- Keeps a pair of thrust bearings in their housing, at the driven end of a ball screw.
- Datum: the bearing axis, at the housing's front face.
- The bearings are 22 mm outside and end flush with that face. The outer ring's end face runs from 17.8 to 22 mm in diameter. The inner ring, 12.5 mm across, turns with the 12 mm screw.
- M3 threads in the housing at ±12 mm across and ±10 mm up. The housing ends 15 mm above the axis.
- A buffer ring, 24 mm outside and 14 mm inside, is bonded to the retainer's front. The slide runs against it at the end of travel. On Y the ball nut's flange meets the whole ring; on X the slide's end face meets only 56% of it, centred 4 mm above the axis.
- Forces along the screw: up to 700 N in mid travel, and 1,700 N when the motor stalls against the buffer.
- Two in each machine, 300 a year.

The plate may touch only the outer rings. Its 17 mm hole covers the whole of their end face and clears the turning inner ring by more than 2 mm all round.

A flat part with five holes is a laser job, and 304 needs no coating. It measures 34 × 29 mm, which stays 0.5 mm below the housing's top. The four 3.4 mm holes lie far enough out for the screw heads to clear the buffer by 0.9 mm.

Thickness is 3 mm. At 700 N the weakest section, 12 mm wide beside the hole, sees about 2,000 N mm on 18 mm³, or 110 MPa. At the buffer the slide pushes the plate in as hard as the bearings push it out, at nearly the same radius, so on Y the stall hardly bends it. On X the push lies 4 mm above the axis. That leaves 6,800 N mm to tip the plate, which the two lower screws hold with about 340 N, 20 mm from the upper ones. Half of that on a lever of about 7 mm gives 1,200 N mm on the 9 mm³ below the hole, or about 130 MPa, still well under the 210 MPa or so at which 304 yields. A full stall in mid travel would reach about 270 MPa and could leave the plate bent.

The part in CadQuery (millimetres):

```python
"""Bearing retainer."""

import cadquery as cq

RETAINER_T, RETAINER_SIZE, RETAINER_PITCH = 3, (34, 29), (24, 20)
CLEAR = {3: 3.4, 4: 4.5, 5: 5.5, 6: 6.6, 8: 9}


def retainer(size, pitch, hole):
    return (
        cq.Workplane("XY")
        .box(*size, RETAINER_T, centered=(True, True, False))
        .edges("|Z")
        .fillet(3)
        .faces(">Z")
        .workplane(origin=(0, 0, RETAINER_T))
        .hole(hole)
        .faces(">Z")
        .workplane(origin=(0, 0, RETAINER_T))
        .rarray(*pitch, 2, 2)
        .hole(CLEAR[3])
    )


result = retainer(RETAINER_SIZE, RETAINER_PITCH, 17)
```
